Each stator tooth of a servo motor must be insulated before its coil is needle-wound on it. Two identical parts do this, pushed on from opposite ends of the core. Twelve teeth make 24 a motor, 480,000 a year.

The tooth is 10 mm wide and 50 mm long. Its slot runs from 39 mm (shoe) to 54 mm (yoke) from the motor's axis, with 0.6 mm corners. The 2.4 mm needle enters through a 3 mm mouth between neighbouring shoes, each of which ends 8.9 mm from its tooth's middle; the mouth must stay open. On the core's end a peg 2.5 mm across stands 0.25 mm high, at 46.5 mm. The coil has 40 turns of 1.12 mm wire and builds up 3.6 mm at the shoe and 6.8 mm at the yoke. A closing strip later slides in along the shoe, between 40.05 and 40.85 mm, and must not meet the turns.

The copper, at 220 V, must not touch iron anywhere. The winding may reach 155 °C, and its heat leaves through this part.

Where two halves meet inside a slot, current could creep through the joint. So each half lines one whole side: a sleeve for flank, shoe and yoke that runs the full 50 mm and stands 2.2 mm beyond the far end, where it laps the other half's saddle. A play of 0.4 mm there takes up the core's length tolerance.

PPS-GF40 fills a 0.8 mm wall over that length and bears the heat. A thicker wall would hold more heat in.

The mould opens square to the sleeve, which therefore needs no draft and lies flat on the tooth. The saddle is 4 mm high, cored by three grooves; the middle one clears the peg. Cheeks 8.3 and 11.2 mm high stand above the coil's 7.6 and 10.8 mm. A small pad on the saddle keeps the turns out of the closing strip's way.

CAD program (CadQuery, mm):

```python
"""Tooth insulator. Half a bobbin for the tooth along +X: a saddle with two cheeks on the tooth's end, and a sleeve that lines flank, shoe and yoke
on the +Y side. A second one goes in from the other end, and each sleeve's cuff laps the other's saddle."""

from math import radians, tan
import cadquery as cq

DRAFT = 1
FINE_DRAFT = 0.5  # on thin moulded walls
ROOT_R = 0.8
SHEET, SHEETS = 0.5, 100
STACK_L = SHEET * SHEETS
STATOR_D = 122
TOOTH_W, SHOE_U, YOKE_U = 10, 39, 54  # U runs outwards along a tooth
TOOTH_MID_U = (SHOE_U + YOKE_U) / 2
SLEEVE_T, SLEEVE_PLAY, SLEEVE_ROOT_R, SLEEVE_LEAD_IN = 0.8, 0.05, 0.5, 0.3
CUFF, CUFF_PLAY = 2.2, 0.4  # the sleeve's cuff stands beyond the stack's far end; its play takes up the stack's tolerance
SLEEVE_L = STACK_L + CUFF
SADDLE_H, SADDLE_R = 4, 1.2
SADDLE_GROOVES, SADDLE_GROOVE_PITCH, SADDLE_GROOVE_W, SADDLE_GROOVE_H = 3, 4.5, 3.2, 2.5
CHEEK_T = 1.05
INNER_CHEEK, OUTER_CHEEK = (17.8, 8.3, 4), (27.8, 11.2, 9)  # width, height, corner radius
WEDGE_T = 0.8
WEDGE_PLAY = 0.03
WEDGE_TOP_U = SHOE_U + CHEEK_T + WEDGE_T
COIL_IN_U = WEDGE_TOP_U + WEDGE_PLAY
COIL_CORE_W = TOOTH_W + 2 * (SLEEVE_PLAY + SLEEVE_T)  # the turns lie on the sleeves
COIL_BUILD = 3.6, 6.8  # at the shoe and at the yoke: room for 44 turns laid close, and a lane of 2.9 for the 2.4 mm needle


def lean(depth, angle=DRAFT):
    return depth * tan(radians(angle))


def arch(u, width, height, corner):
    """The outline of a saddle or cheek, with the sleeve below it; its top falls to both sides by the draft."""
    eave = height - lean(width / 2, FINE_DRAFT)
    foot = -SLEEVE_L - 1
    outline = (
        cq.Sketch()
        .polygon([(width / 2, foot), (width / 2, eave), (0, height), (-width / 2, eave), (-width / 2, foot), (width / 2, foot)])
        .vertices(">>Y[1]")
        .fillet(corner)
    )
    return cq.Workplane("YZ", origin=(u, 0, 0)).placeSketch(outline)


flank, beyond, lap = TOOTH_W / 2 + SLEEVE_PLAY, OUTER_CHEEK[0], CUFF + CUFF_PLAY
insulator = arch(SHOE_U + CHEEK_T / 2, COIL_CORE_W, SADDLE_H, SADDLE_R).extrude(YOKE_U - SHOE_U - CHEEK_T)
for u, (width, height, corner) in ((SHOE_U + CHEEK_T / 2, INNER_CHEEK), (YOKE_U - CHEEK_T / 2, OUTER_CHEEK)):
    tip = CHEEK_T / 2 - lean(width, FINE_DRAFT)
    cheek = (
        cq.Workplane("XY", origin=(u, 0, -2 * SLEEVE_L))
        .polyline([(CHEEK_T / 2, 0), (tip, width), (-tip, width), (-CHEEK_T / 2, 0), (-tip, -width), (tip, -width)])
        .close()
        .extrude(4 * SLEEVE_L)
        .intersect(arch(u - CHEEK_T, width, height, corner).extrude(2 * CHEEK_T))
    )
    insulator = insulator.union(cheek)

# room for the tooth, and for the other half's cuff
room = (
    cq.Workplane("YZ")
    .polyline([
        (flank, -SLEEVE_L), (flank, 0), (-TOOTH_W / 2, lean(TOOTH_W, FINE_DRAFT)), (-TOOTH_W / 2, lap),
        (-beyond, lap + lean(beyond, FINE_DRAFT)), (-beyond, -2 * SLEEVE_L), (beyond, -2 * SLEEVE_L),
        (beyond, lean(beyond, FINE_DRAFT) - SLEEVE_L),
    ])
    .close()
    .extrude(STATOR_D)
)
insulator = insulator.cut(room)
for y, radius in ((COIL_CORE_W / 2, SLEEVE_ROOT_R), (flank, SLEEVE_T)):
    insulator = insulator.edges("|Z").filter(lambda e: abs(e.Center().y - y) < 0.01).fillet(radius)
insulator = insulator.edges("|X").edges("<Z").chamfer(SLEEVE_LEAD_IN)

# this pad keeps the turns off the shoe, where the wedges slide in
pad = (
    cq.Workplane("XZ")
    .moveTo(SHOE_U + CHEEK_T / 2, SADDLE_H - 0.5)
    .rect(COIL_IN_U - SHOE_U - CHEEK_T / 2, COIL_BUILD[0] + 0.5, centered=False)
    .extrude(TOOTH_W / 2 - SADDLE_R, both=True, taper=FINE_DRAFT)
)
insulator = insulator.union(pad)

# grooves core the saddle out; the middle one clears the last sheet's interlock
groove_outlines = (
    cq.Sketch()
    .rarray(1, SADDLE_GROOVE_PITCH, 1, SADDLE_GROOVES)
    .rect(2 * SADDLE_GROOVE_H, SADDLE_GROOVE_W)
    .reset()
    .vertices()
    .fillet(ROOT_R)
)
grooves = (
    cq.Workplane("ZX", origin=(TOOTH_MID_U, -TOOTH_W / 2, 0))
    .placeSketch(groove_outlines)
    .extrude(TOOTH_W - SLEEVE_T / 2, taper=FINE_DRAFT)
)
insulator = insulator.cut(grooves)

result = insulator
```
